One of these covers each end of a servo motor's stator core, insulates the coil heads from the steel on a 460 V supply, and at the rear carries a ring-shaped wiring board of 46 mm diameter clear of the winding. The core's end has a 27 mm bore and twelve teeth 3.6 mm wide, with slots from 14.4 to 21.2 mm radius beside the teeth, and to 21.9 midway between them, that open to the bore through 2.0 mm mouths for the winding needle; slot liners stand out 1.7 mm from it. Turns pile up over each tooth to 1.2 mm near the bore and 2.9 near the yoke, and thermal switches 3.2 mm high lie on some heads at 18.7 mm radius; the housing bore is at least 47 mm, windings may reach 155 °C, and 12,000 pieces are needed a year.

PPS-GF40 stands the winding's heat and keeps its shape under wire tension. It moulds in a plain two-part tool, parted on the flat face that lies on the core.

That face repeats the core's teeth and slots in a floor 2.0 mm thick, just over the 1.7 mm that the liners stand out, so steel is covered all the way round the turns. The floor's upper edges along both sides of each tooth have a radius of 0.3 mm, because wire pulled over square ones can crack its enamel; the sides below it still stand 1.7 high, level with the liners.

Beside the bore, low guards rise to 3.8 mm. The turns there reach 2.0 + 1.2 = 3.2, so none can slip into the rotor's path. Gaps of 2.0 mm in the guards let the needle pass.

An outer rim, 9 high, carries the board; it is 1.2 mm thick at its foot, and draft thins it to just under 1.0 at the top. Floor, turns and switch add up to about 7.5 mm at the switch's middle, which leaves room under the board. The outside is 46 mm, at least 0.5 clear of the housing all round. The same piece serves both ends.

CAD program (FreeCAD, mm):

```python
"""Coil former."""

import FreeCAD as App
import Part
from FreeCAD import Vector
from math import cos, radians, sin, tan

DRAFT = 1.0
TEETH = 12
STATOR_BORE = 27.0
TOOTH_W, TIP_AT, YOKE_AT, SLOT_MOUTH = 3.6, 14.4, 21.2, 2.0
SLOT_ANGLE = 180 / TEETH
FORMER_D, FORMER_T, FORMER_H, FORMER_WALL, GUARD_H = 46.0, 2.0, 9.0, 1.2, 3.8
WIRE_EDGE_R = 0.3  # on the floor's upper edges beside each tooth, which wire is pulled over

ORIGIN, Z_AXIS = Vector(0, 0, 0), Vector(0, 0, 1)


def lean(height, draft):
    """How far a drafted wall moves over a height."""
    return height * tan(radians(draft))


def polygon_face(points):
    """A flat face with the given corners."""
    return Part.Face(Part.makePolygon([*points, points[0]]))


def half_section(points):
    """A closed outline of (r, z) points to revolve."""
    return polygon_face([Vector(r, 0, z) for r, z in points])


def slot_outline():
    """The corners of the slot that lies along +x, from one side of its mouth round to the other."""
    c, s = cos(radians(SLOT_ANGLE)), sin(radians(SLOT_ANGLE))
    flank = TOOTH_W / 2
    beside_tooth = [(along * c + flank * s, along * s - flank * c) for along in (TIP_AT, YOKE_AT)]
    side = [((TIP_AT - s * SLOT_MOUTH / 2) / c, SLOT_MOUTH / 2), *beside_tooth]
    return [*[(x, -y) for x, y in side], (YOKE_AT / c, 0), *side[::-1]]


def slot_punch():
    """A slot with its mouth, which runs into the bore."""
    mouth = STATOR_BORE / 2 - 1
    return [(mouth, -SLOT_MOUTH / 2), *slot_outline(), (mouth, SLOT_MOUTH / 2)]


def around(shape, start=0.0):
    """Copies of a shape about Z, one for each tooth."""
    return [shape.rotated(ORIGIN, Z_AXIS, start + k * 360 / TEETH) for k in range(TEETH)]


def make_coil_former():
    """Covers one end of the stack; its rim carries the wiring board, and its guards keep the turns out of the bore."""
    rim, bore = FORMER_D / 2, STATOR_BORE / 2

    # Floor, with the guards standing on it as one block
    corner_r = TIP_AT / cos(radians(SLOT_ANGLE))
    angles = [radians(SLOT_ANGLE + k * 360 / TEETH) for k in range(TEETH)]
    guards = polygon_face([Vector(corner_r * cos(a), corner_r * sin(a), FORMER_T) for a in angles])
    former = Part.makeCylinder(rim, FORMER_T).fuse(guards.extrude(Vector(0, 0, GUARD_H - FORMER_T)))

    # The bore's seam lies in a slot, and a tooth lies along +x
    former = former.cut(Part.makeCylinder(bore, GUARD_H).rotated(ORIGIN, Z_AXIS, SLOT_ANGLE))
    slot = polygon_face([Vector(x, y, 0) for x, y in slot_punch()]).extrude(Vector(0, 0, GUARD_H))
    former = former.cut(around(slot, SLOT_ANGLE)).removeSplitter()

    # What the radius takes off the two edges of the tooth along +x
    y, z, r = TOOTH_W / 2, FORMER_T, WIRE_EDGE_R
    corner = Vector(TIP_AT, y, z)
    on_top, on_flank = Vector(TIP_AT, y - r, z), Vector(TIP_AT, y, z - r)
    middle = Vector(TIP_AT, y - r + r * cos(radians(45)), z - r + r * sin(radians(45)))
    outline = Part.Wire([
        Part.LineSegment(corner, on_top).toShape(),
        Part.Arc(on_top, middle, on_flank).toShape(),
        Part.LineSegment(on_flank, corner).toShape(),
    ])
    edge_waste = Part.Face(outline).extrude(Vector(YOKE_AT - TIP_AT, 0, 0))
    other_waste = edge_waste.mirror(ORIGIN, Vector(0, 1, 0))
    former = former.cut(around(edge_waste) + around(other_waste))

    slope = lean(FORMER_H - FORMER_T, DRAFT)
    wall = half_section([(rim - FORMER_WALL, FORMER_T), (rim, FORMER_T), (rim - slope, FORMER_H),
                         (rim - FORMER_WALL + slope, FORMER_H)]).revolve(ORIGIN, Z_AXIS, 360)
    return former.fuse(wall).removeSplitter()


result = make_coil_former()
Part.show(result)
```
